Four upright guides keep the lid of an oil tank's rubber bellows level, and stop it at both ends of its stroke. Heights are from the guide's foot. At mid-stroke the lid lies from 142 to 158.4 mm, and it moves 40 mm up and down; its guide holes are 14 mm. A hoop of 12.7 mm round bar, centred at 246 mm, joins all four at the top. An M8 screw reaches 10.5 mm up into the foot. If the oil reaches 0.35 bar, the lid pushes on its upper stops with about 1.3 kN in all. The guides stand in silty fresh water. At 50 machines a year, that makes 200.

The lid slides on these, so paint would be scraped off and rust would jam it. I take 12.7 mm bright bar of 304 and leave its drawn surface as it comes. The lid's holes are 1.3 mm larger, which keeps it free with some silt about.

The bar is faced to 239.65 mm, where it meets the underside of the hoop and is welded. The foot has an M8 thread 14 mm deep.

Two reamed 4 mm cross holes take the stop pins, at 100 and 200.35 mm. With the pins' radius, the lid stops after exactly 40 mm each way. Pins need no shoulder, so the post stays one diameter and the lid can be put on before them.

At the upper stop each post takes about 330 N. The section left beside a hole is 76 mm2, so the stress is 4 MPa.

CAD program (build123d, mm):

```python
"""Rail post."""

from functools import cache
from build123d import *

T6 = 6.35
PITCH = {3: 0.5, 4: 0.7, 5: 0.8, 6: 1, 8: 1.25, 10: 1.5, 12: 1.75, 16: 1.5, 18: 1.5, 20: 1.5, 24: 1.5}  # from M16 up: fine threads of ports and sockets
BELLOWS_LOW = 636
BELLOWS_H = 162
BACKING_T = 10
RAIL_Z = 892
RAIL_D = 12.7
BELLOWS_STROKE = 40
STOP_PIN = 4
LID_TOP = BELLOWS_LOW + BELLOWS_H + T6
POST_FOOT, LID_LOW = BELLOWS_LOW + BACKING_T, BELLOWS_LOW + BELLOWS_H - BACKING_T
RAIL_POST, STOP_ZS = RAIL_Z - RAIL_D / 2 - POST_FOOT, (LID_LOW - BELLOWS_STROKE - STOP_PIN / 2, LID_TOP + BELLOWS_STROKE + STOP_PIN / 2)
DOWN = Rot(180, 0, 0)
FRONT = Plane.XZ.location
ON, UNDER = (Align.CENTER, Align.CENTER, Align.MIN), (Align.CENTER, Align.CENTER, Align.MAX)
CUT = Mode.SUBTRACT


def rod(d, start, end, mode=Mode.ADD):
    with Locations((0, 0, start)):
        Cylinder(d / 2, end - start, align=ON, mode=mode)


def drilled(d, depth):
    Cylinder(d / 2, depth, align=UNDER, mode=CUT)


def tapped(d, depth):
    """A blind thread, and the tap drill two pitches deeper."""
    drilled(d, depth)
    drilled(d - PITCH[d], depth + 2 * PITCH[d])


@cache
def make_rail_post():
    """The lid slides on these, between two cross pins."""
    with BuildPart() as part:
        rod(RAIL_D, 0, RAIL_POST)
        with Locations(DOWN):
            tapped(8, 14)
        with Locations(*[Pos(0, 0, z - POST_FOOT) * FRONT for z in STOP_ZS]):
            Hole(STOP_PIN / 2)
    return part.part


result = make_rail_post()
```
